A small blower pushes moist air into a plastic duct inside a cleaning robot. We need the seal between the two.

The blower's outlet and the duct's inlet are flat, upright faces 2.1 mm apart; the duct's draft widens this to 2.26 mm at the flange's top. Both openings are 17 x 10.5 mm, on one axis; the duct's has 1 mm corners, the blower's sharp ones. The blower's flange is 23.8 x 17.3 mm; the duct's face is larger all round, but on one upright side it is flat for only 2.3 mm beside the opening, then rounds off with a 2 mm radius. The blower stands on soft rubber mounts, and its shaking must not pass into the duct. It is fitted first; the duct is then lowered past it from above, so the seal has to stay in place by itself. The foam gasket under the duct stands out 1 mm toward the blower.

The pressure is at most 3.5 kPa. 20,000 a year.

The seal has to fill 2.1 mm, stay soft and cost little, so it is die-cut from self-adhesive closed-cell foam. A moulded rubber ring would be stiffer and carry the blower's shaking into the duct.

The sheet is 3 mm thick, so the gap squeezes it by 30%, and by 25% at the top. That takes up some error in the gap without pushing hard on the soft-mounted blower.

The hole matches the duct's opening, 17 x 10.5 mm with 1 mm corners, so nothing more stands in the air. A land 3.4 mm wide covers the whole flange and gives the adhesive its hold while the duct slides past. Where the duct rounds off, 2.3 mm of the land gets the full squeeze, which is enough for 3.5 kPa. The foam stands 0.9 mm into the duct's way, and 1.9 mm into that of the gasket under the duct, whose edge can catch and peel it. So a strip of 0.1 mm polyester sheet, 26 mm wide, is held over the foam, with its upper end leaned back over the blower to cover the foam's top edge. The duct and its gasket slide down the strip, which is then pulled out upward. It is an assembly tool, used again for each robot, and adds nothing to the gasket. At 3.5 kPa the air presses on the opening with only 0.6 N.

CAD program (CadQuery, mm):

```python
"""Outlet gasket, drawn flat: X runs across the openings from the robot's middle, Y up from the floor, and Z from the blower's flange to the duct."""

import cadquery as cq

DUCT_GASKET_T = 3
DUCT_INLET = (28.5, 45.5, 23, 33.5)


def rect(x0, x1, y0, y1, r=0, grow=0):
    sketch = cq.Sketch().rect(x1 - x0 + 2 * grow, y1 - y0 + 2 * grow)
    if r:
        sketch = sketch.vertices().fillet(r + grow).reset()
    return sketch.moved(cq.Location(cq.Vector((x0 + x1) / 2, (y0 + y1) / 2, 0)))


def flat_gasket(outside, holes, thickness):
    gasket = cq.Workplane("XY").placeSketch(outside).extrude(thickness)
    return gasket.cut(cq.Workplane("XY").placeSketch(holes).extrude(thickness))


def make_outlet_gasket():
    """Stuck on the blower's flange; a strip of sheet covers it while the duct is lowered, and is then pulled out."""
    return flat_gasket(rect(*DUCT_INLET, r=1, grow=3.4), rect(*DUCT_INLET, r=1), DUCT_GASKET_T)


result = make_outlet_gasket()
```
